Job: the tunnel round a robot vacuum's brush roller, which floats so that the roller follows the floor. Axes in mm: x left, y back, z up from the floor, origin under the body's centre.

- Roller: 38.6 across, x −70 to 77, axis y 7, z 19.3. Its right bearing cap, 13.2 wide and round on top, fills x −80 to −72.
- Float axis: y −45, z 30, in two open saddles with 5.2 mm slots at x −7 to −4.6 and 69.6 to 72. Swing 1.5 degrees down, 5.6 up.
- A gear case closes the left end at x 78, with 2.2 mm screws at (y, z) (27, 34) and (−18.6, 22).
- Air leaves backward through a 46 × 16 passage centred on x 0, z 32, into a soft cuff at y 34.5.
- A guard meets it from below at z 12. Its four 13 mm latches stand at x −51 and 57, y −16 and 39, and catch at z 23.
- The bin's floor is above, at z 55.

Roller torque peaks at 0.3 N m. Yearly need: 100,000.

The housing rests on the floor through the roller, so it should be light and still keep air from leaking past the fins. I mould it in ABS with a tunnel wall of 1.7 mm. The tunnel's radius is 20.5 mm, 1.2 mm clear of the fins.

The tunnel is an arch with slightly spread legs, so the core that forms it draws straight down. It stays open at the left, where the gear case closes it, and a smaller arch at the right takes the bearing cap.

Two thin arms run forward and end in 5 mm trunnions, which drop into the saddles from above. A 1.8 mm flange at z 12 ties arms and tunnel together and meets the guard. Four slots in the flange let the latches through to upright ledges that end at z 23.

The air passage points backward, across the mould's pull, so a slide forms it. Two pins form the gear case's screw holes.

CAD program (FreeCAD, mm):

```python
"""Roller housing."""

import FreeCAD as App
import Part
from FreeCAD import Vector
from math import cos, radians, sin, tan

WALL = 2.0
DRAFT = 0.6
SMALL = 2.2  # thread-forming screws
PILOT = {SMALL: 1.8}
BOSS = {SMALL: 4.6}
COVE = 0.75
HEIGHT = 100.0
BELLY_Z = 10.0
FLOOR_Z = BELLY_Z + WALL
ROLLER_Y = 7.0
ROLLER_R = 19.3
ROLLER_Z = ROLLER_R  # the fins carry the floating housing on the floor
TUNNEL_R, TUNNEL_X, DECK_FLANGE = 20.5, (-71.3, 78.0), (-82.0, 78.0, -20.8, 43.0)
FLOAT_Y, FLOAT_Z, FLOAT_X, FLOAT_PIN = -45.0, 30.0, (-3.0, 68.0), 5.0
PORT, PORT_Y = (46.0, 16.0, 32.0), 34.5  # width, height, middle
GUARD_SHOE = [(-18.0, 10.0), (8.0, 6.4), (38.0, 6.4), (43.0, 10.0)]
LATCH_X = (-51.0, 57.0)
LATCH_W = 13.0
CASE_EARS = [(27.0, 34.0), (-18.6, 22.0)]
LATCH_TOP = FLOOR_Z + 11


def polar(r, angle, about=(0, 0)):
    return (about[0] + r * cos(radians(angle)), about[1] + r * sin(radians(angle)))


ROLLER_AT = (ROLLER_Y, ROLLER_Z)


def prism(points, way):
    """A polygon extruded by the vector way."""
    return Part.Face(Part.makePolygon(points + points[:1])).extrude(way)


def block(x0, x1, y0, y1, z0, z1, draft=0.0):
    """A block between these limits, at its size at z0; it narrows toward z1 by the draft."""
    y0, y1 = min(y0, y1), max(y0, y1)
    if not draft:
        return Part.makeBox(x1 - x0, y1 - y0, z1 - z0, Vector(x0, y0, z0))
    ends = []
    for z, d in ((z0, 0.0), (z1, (z1 - z0) * tan(radians(draft)))):
        points = [Vector(x0 + d, y0 + d, z), Vector(x1 - d, y0 + d, z), Vector(x1 - d, y1 - d, z), Vector(x0 + d, y1 - d, z)]
        ends.append(Part.makePolygon(points + points[:1]))
    return Part.makeLoft(ends, True, True)


def pilot(at, tip, depth, screw, lead=0.3):
    """The cored hole of a boss, from x = tip toward -x, with a lead-in chamfer."""
    y, z = at
    r = PILOT[screw] / 2
    profile = [(0, tip), (r + lead, tip), (r, tip - lead), (r - depth * tan(radians(DRAFT)), tip - depth), (0, tip - depth)]
    points = [Vector(x, y + radius, z) for radius, x in profile]
    return Part.Face(Part.makePolygon(points + points[:1])).revolve(Vector(0, y, z), Vector(1, 0, 0), 360)


CAP_R, CAP_X = 6.6, (-80.0, -72.0)


def arch(r, x0, x1, z0=FLOOR_Z, lean=1.0):
    """An arch over the roller's axis, with drafted legs down to z0, from x0 to x1."""
    foot = r / cos(radians(lean)) + (ROLLER_Z - z0) * tan(radians(lean))
    a, crown, b = [Vector(x0, *polar(r, angle, ROLLER_AT)) for angle in (lean, 90, 180 - lean)]
    left, right = Vector(x0, ROLLER_Y - foot, z0), Vector(x0, ROLLER_Y + foot, z0)
    outline = Part.Wire([
        Part.LineSegment(left, right).toShape(),
        Part.LineSegment(right, a).toShape(),
        Part.Arc(a, crown, b).toShape(),
        Part.LineSegment(b, left).toShape(),
    ])
    return Part.Face(outline).extrude(Vector(x1 - x0, 0, 0))


def tunnel(grow):
    """The room of the roller and of its end cap, grown all round."""
    x0, x1 = TUNNEL_X
    drum = arch(TUNNEL_R + grow, x0 - 1 - grow, x1).common(block(x0 - grow, x1 + 1, -40, 50, FLOOR_Z, HEIGHT, DRAFT))
    nook = arch(CAP_R + 0.1 + grow, CAP_X[0] - 1 - grow, x0 + 1).common(block(CAP_X[0] - 0.2 - grow, 0, -40, 50, FLOOR_Z, HEIGHT, DRAFT))
    return drum.fuse(nook).removeSplitter()


def port_outline(grow, y):
    """The port's rounded rectangle at this y, grown all round."""
    w, h, middle = PORT
    r = 3
    cx, cz = w / 2 - r, h / 2 - r
    arcs = []
    for sx, sz, start in ((1, 1, 0), (-1, 1, 90), (-1, -1, 180), (1, -1, 270)):
        points = []
        for angle in (start, start + 45, start + 90):
            x, z = polar(r + grow, angle, (sx * cx, middle + sz * cz))
            points.append(Vector(x, y, z))
        arcs.append(points)
    edges = []
    for k, points in enumerate(arcs):
        edges.append(Part.Arc(*points).toShape())
        edges.append(Part.LineSegment(points[2], arcs[(k + 1) % 4][0]).toShape())
    return Part.Wire(edges)


def port(grow, y0, y1, draft):
    """The port, at its size at y0; it narrows toward y1 by the draft."""
    inset = abs(y1 - y0) * tan(radians(draft))
    return Part.makeLoft([port_outline(grow, y0), port_outline(grow - inset, y1)], True, True)


def latch_y():
    """Inner face and facing of the guard's front and rear latches."""
    return ((GUARD_SHOE[0][0] + 1.7, -1), (GUARD_SHOE[-1][0] - 4.4, 1))


def make_float_arm(x, way):
    """An arm of the float, with its pin pointing along x by way."""
    points = [(-14, FLOOR_Z + 0.5), (DECK_FLANGE[2], FLOOR_Z + 0.5), (FLOAT_Y, FLOAT_Z - 4), (FLOAT_Y, FLOAT_Z + 4), (-26, 28), (-12, 27)]
    arm = prism([Vector(x - 2, y, z) for y, z in points], Vector(4, 0, 0))
    arm = arm.fuse(Part.makeCylinder(4, 4, Vector(x - 2, FLOAT_Y, FLOAT_Z), Vector(1, 0, 0))).removeSplitter()
    arm = arm.common(block(x - 1.35, x + 1.35, -60, 0, FLOOR_Z, HEIGHT - 50, DRAFT))
    pin = Part.makeCylinder(FLOAT_PIN / 2, 5.5, Vector(x, FLOAT_Y, FLOAT_Z), Vector(way, 0, 0))
    return arm.fuse(pin)


def make_ear(y, z, x0, x1, foot_z):
    """A screw boss along x, on a leg down to foot_z."""
    r = BOSS[SMALL] / 2
    a, b = Vector(x0, y - r - 0.3, foot_z), Vector(x0, y + r + 0.3, foot_z)
    c, crown, d = Vector(x0, y + r, z), Vector(x0, y, z + r), Vector(x0, y - r, z)
    outline = Part.Wire([
        Part.LineSegment(a, b).toShape(),
        Part.LineSegment(b, c).toShape(),
        Part.Arc(c, crown, d).toShape(),
        Part.LineSegment(d, a).toShape(),
    ])
    return Part.Face(outline).extrude(Vector(x1 - x0, 0, 0))


def make_roller_housing():
    x0, x1, y0, y1 = DECK_FLANGE
    top = FLOOR_Z + 1.8
    outline = [(x0, y0 + 3), (x0 + 6, y0), (x1, y0), (x1, y1), (x0, y1)]
    flange = prism([Vector(x, y, FLOOR_Z) for x, y in outline], Vector(0, 0, top - FLOOR_Z))
    housing = flange.fuse(tunnel(1.7)).removeSplitter()

    # the edges in which the tunnel's walls meet the flange, but for the end of the nook
    roots = [
        e for e in housing.Edges
        if all(abs(v.Z - top) < 0.01 for v in e.Vertexes)
        and x0 + 1 < e.CenterOfMass.x < x1 - 0.1
        and y0 + 3 < e.CenterOfMass.y < y1 - 0.1
    ]
    housing = housing.makeFillet(COVE, roots)

    housing = housing.fuse(port(1.9, ROLLER_Y, PORT_Y, DRAFT)).removeSplitter()
    for k, x in enumerate(FLOAT_X):
        housing = housing.fuse(make_float_arm(x, 2 * k - 1)).removeSplitter()
    for y, z in CASE_EARS:
        housing = housing.fuse(make_ear(y, z, x1 - 7, x1, top - 0.5)).removeSplitter()

    # ledges of the guard's latches
    half = LATCH_W / 2 + 0.3
    ledges = [block(x - half, x + half, y + way * 1.45, y + way * 3.3, top, LATCH_TOP, DRAFT) for x in LATCH_X for y, way in latch_y()]
    housing = housing.multiFuse(ledges).removeSplitter()

    for tool in [tunnel(0), port(0, PORT_Y, ROLLER_Y + 4, DRAFT)] + [pilot(p, x1, 6, SMALL) for p in CASE_EARS]:
        housing = housing.cut(tool)
    housing = housing.removeSplitter()
    for x in LATCH_X:
        for y, way in latch_y():
            housing = housing.cut(block(x - half, x + half, y - way * 0.9, y + way * 1.45, FLOOR_Z, top + COVE))
    return housing.removeSplitter()


result = make_roller_housing()
Part.show(result)
```
